The wrist of a welding robot swings between two prongs. This hollow pivot joins the wrist's ear to the bearing in one prong, and a drive shaft runs through it. Distances are outward from the ear's face.

- Ear: 32 mm bore, four M3 threads on a 41 mm circle. Flange sealant on its face keeps the gear grease from leaking past the pivot.
- Prong bearing 50 × 65 × 7, from 4 to 11 mm. A shoulder in the prong stops it inward. Its press fit goes when warm, so the pivot must stop it outward, with 0.5 mm of play. The pivot must slide in it.
- Drive shaft, 8 mm: bearing 8 × 19 × 6 from 3 to 9 mm; seal 10 × 19 × 7 on a 10 mm spacer, from -5 to 2 mm, to keep gear grease in. Its 28 mm flange starts at 11.5 mm.
- A turning pulley leaves a space of 55 mm diameter, up to 13.5 mm out.
- Radial load 200 N.
- 1,000 a year.

Everything here shares one axis, so the pivot is turned, from C45 steel, and blackened. Steel keeps the sliding seat from wearing, and it carries thin walls beside the screw heads.

From the ear outward there are three steps. A 31.96 mm spigot, 7 mm long, centres in the ear. The 49.98 mm seat slides in the prong bearing. A 53 mm collar, 1 mm thick, starts at 11.5 mm and so leaves the bearing its 0.5 mm of play. The collar ends 1 mm short of the pulley, with 1 mm round it.

Inside, one 18.988 mm bore, 16 mm deep, takes both the shaft's bearing and its seal with a light press. It ends in a shoulder with a 15 mm hole for the shaft. A 30 mm recess outside clears the shaft's flange by 0.5 mm.

The four M3 heads are sunk 5.5 mm, below the end face. That leaves 1.5 mm of wall under the bearing seat, which is acceptable for 200 N.

The part in CadQuery (millimetres):

```python
"""The pivot, or trunnion. z = 0 is the inner end of its spigot, z points outward, and the ear's face is at z = 7."""

import cadquery as cq

LEAD = 0.5  # lead-in chamfers
PLAY = 0.04  # off the diameter of a spigot
CLEAR = {3: 3.4, 4: 4.5, 5: 5.5, 6: 6.6, 8: 9, 10: 11}
CAP_HEAD = {3: 5.5, 4: 7, 5: 8.5, 6: 10, 8: 13, 10: 16, 12: 18}  # ISO 4762
SMALL_FIT = 0.012
SLIP = 0.02  # play of the seat in the prong bearing

J5_BEARING = (50, 65, 7)
GEAR_BEARING = (8, 19, 6)
GEAR_SEAT = GEAR_BEARING[1] - SMALL_FIT
J5_COLLAR, J5_FLOAT = (53, 1), 0.5  # the trunnion's collar shuts the J5 bearing in against the prong's shoulder, with room to float
COLLAR_RISE = J5_FLOAT + J5_COLLAR[1]

# diameters and lengths outside and inside, from z = 0 upward
TRUNNION_OUTER = [(32 - PLAY, 7), (J5_BEARING[0] - SLIP, 11 + J5_FLOAT), J5_COLLAR]  # it slides in the J5 bearing
TRUNNION_INNER = [(GEAR_SEAT, 16), (15, 2), (30, COLLAR_RISE)]
TRUNNION_LENGTH = sum(h for _, h in TRUNNION_OUTER)

SCREW_D, SCREW_COUNT, SCREW_PCD, SCREW_START = 3, 4, 41, 45
SCREW_GRIP = 7


def contour(steps, lead, inside=False):
    """One side of a turned section from z = 0 upward, with a chamfer on each outside corner."""
    way, z, points = -1 if inside else 1, 0, []
    for k, (d, h) in enumerate(steps):
        for near, at, inward in ((steps[k - 1][0] if k else None, z, 1), (steps[k + 1][0] if steps[k + 1:] else None, z + h, -1)):
            c = min(lead, h / 4, abs(d - near) / 4 if near else lead)
            corner = [(d / 2 - way * c, at), (d / 2, at + inward * c)] if near is None or way * (d - near) > 0 else [(d / 2, at)]
            points += corner[::inward]
        z += h
    return points


# A half section (r, z), revolved about z.
trunnion = (
    cq.Workplane("XZ")
    .polyline(contour(TRUNNION_OUTER, LEAD) + contour(TRUNNION_INNER, LEAD, inside=True)[::-1])
    .close()
    .revolve(360, (0, 0, 0), (0, 1, 0))
)

# Clearance holes along z, with the heads sunk from top to seat.
seat = TRUNNION_OUTER[0][1] + SCREW_GRIP
trunnion = (
    trunnion.copyWorkplane(cq.Workplane("XY", origin=(0, 0, TRUNNION_LENGTH)))
    .polarArray(SCREW_PCD / 2, SCREW_START, 360, SCREW_COUNT)
    .cboreHole(CLEAR[SCREW_D], CAP_HEAD[SCREW_D] + 0.5, TRUNNION_LENGTH - seat)
)

result = trunnion
```
